Under a small gear box, a crank moves a toothed slider, which swings two fingers. We need the plate that carries them. Datum: crank axis, z = 0 on the box's underside, x forward.

- Box: M3 threads at (-18, ±10) and (14, ±12.5); sides at y = ±17.
- Crank disc: 26 mm across, lower face at z = -6. The slider runs along x under disc and plate alike, on two shoulder screws with M3 threads at (-54, 0) and (-34, 0).
- Fingers: shoulder screws with M6 threads, 6 mm long, at (-22, ±32.5).
- A lever's 13 mm boss turns at (32, 0), level with the plate.
- Below hang a terminal block, M3 at (-88, 14.5) and (-88, -30.5), and a guard, M3 at (-52, ±20). A cable clip needs M4 at (-12, 24.5).
- Up to 70 N upward on one fingertip, which an arm holds 45 mm ahead of the finger's pivot and swings 20° each way.
- Five a year.

The slider has to pass from plate to crank disc without a step, so the underside must lie at z = -6. That makes it a 6 mm plate, bolted straight to the box. I laser-cut it from 6061, then drill, tap and anodise it.

A 28 mm hole leaves 1 mm round the crank disc. The front edge stops at x = 20, 5.5 mm short of the lever's boss. The four screws into the box are countersunk, because the slider sweeps beneath.

Two ears reach out to the finger pivots and go 13.5 mm beyond them; 6 mm of plate takes the whole 6 mm thread. A fingertip swung fully out lies 15.5 + 45 sin 20° = 30.9 mm outside the box and 45 cos 20° = 42.3 mm ahead of its pivot. With 70 N on it, even a 20 mm wide strip sees only 2,163 / 120 = 18 MPa in bending and 2,961 / 196 = 15 MPa in twist. Together that is √(18² + 3 × 15²) = 32 MPa, and 6061-T6 yields at about 240.

A tail at the rear, shifted 8 mm to one side, carries the terminal block.

CAD program (FreeCAD, mm):

```python
"""Pinch plate."""

import math

import FreeCAD as App
import Part
from FreeCAD import Vector

SIDES = (-1, 1)
CLEAR = {2.5: 2.9, 3: 3.4, 4: 4.5, 5: 5.5, 6: 6.6, 8: 9}
BOX_W = 34
BOX_BOTTOM = -35
CRANK_Z = -41
CRANK_D = 26
FINGER_MODULE, FINGER_TEETH, FINGER_X, SLIDER_PITCH, SLIDER_SCREWS = 1.5, 34, -22, 7, (-54, -34)  # the fingers swing 20 deg each way
FINGER_HUB = 18
FINGER_Y = SLIDER_PITCH + FINGER_MODULE * FINGER_TEETH / 2
PINCH_SCREWS, PINCH_REAR, PINCH_FRONT = [(x, s * y) for x, y in ((-18, 10), (14, 12.5)) for s in SIDES], -68, 20
TERMINAL_AT = (-88, -8)
TERMINAL_EARS = 22.5
LEAD_CLIP_AT = (-12, 24.5)
GUARD_SCREWS = [(-52, s * 20) for s in SIDES]


def drill(points, d, depth):
    return [Part.makeCylinder(d / 2, depth, Vector(x, y, 0)) for x, y in points]


def countersink(points, m, depth):
    """For an ISO 10642 head."""
    heads = [Part.makeCone(1.12 * m, m / 2, 0.62 * m, Vector(x, y, 0)) for x, y in points]
    return drill(points, CLEAR[m], depth) + heads


def outline(corners):
    """A face through corners (x, y, radius)."""
    points = [Vector(x, y, 0) for x, y, r in corners]
    arcs = []
    for i, (x, y, r) in enumerate(corners):
        corner = points[i]
        back = (points[i - 1] - corner).normalize()
        ahead = (points[(i + 1) % len(points)] - corner).normalize()
        inward = (back + ahead).normalize()
        half_angle = back.getAngle(ahead) / 2
        reach = r / math.tan(half_angle)
        middle = corner + inward * (r / math.sin(half_angle) - r)
        arcs.append((corner + back * reach, middle, corner + ahead * reach))
    edges = []
    for i, (start, middle, end) in enumerate(arcs):
        edges.append(Part.Arc(start, middle, end).toShape())
        edges.append(Part.LineSegment(end, arcs[(i + 1) % len(arcs)][0]).toShape())
    return Part.Face(Part.Wire(edges))


TERMINAL_SCREWS = [(TERMINAL_AT[0], TERMINAL_AT[1] + s * TERMINAL_EARS) for s in SIDES]


def pinch_plan(*nose):
    side = FINGER_Y + FINGER_HUB / 2 + 4.5
    half = [(PINCH_REAR, 26, 4), (FINGER_X - 26, 26, 8), (FINGER_X - 10, side, 12), (FINGER_X + 10, side, 12), (2, 22, 4), *nose]
    return outline([(x, -y, r) for x, y, r in half] + half[::-1])


def make_pinch_plate():
    """It surrounds the crank's disc, and the terminal block hangs under its tail. Here z = 0 is the plate's underside, 6 below the box's."""
    thick = BOX_BOTTOM - CRANK_Z
    up = Vector(0, 0, thick)
    plate = pinch_plan((PINCH_FRONT, BOX_W / 2, 3)).extrude(up)

    x, y = TERMINAL_AT[0] + 9, TERMINAL_AT[1]
    dx, dy = 32 / 2, (2 * TERMINAL_EARS + 8) / 2
    tail = outline([(x - dx, y - dy, 3), (x + dx, y - dy, 3), (x + dx, y + dy, 3), (x - dx, y + dy, 3)]).extrude(up)
    plate = plate.fuse(tail).removeSplitter()

    holes = [Part.makeCylinder(CRANK_D / 2 + 1, thick)]
    holes += countersink(PINCH_SCREWS, 3, thick)
    for points, m in (([(x, 0) for x in SLIDER_SCREWS] + TERMINAL_SCREWS + GUARD_SCREWS, 3), ([LEAD_CLIP_AT], 4), ([(FINGER_X, s * FINGER_Y) for s in SIDES], 6)):
        holes += drill(points, m, thick)
    return plate.cut(holes).removeSplitter()


result = make_pinch_plate()
Part.show(result)
```
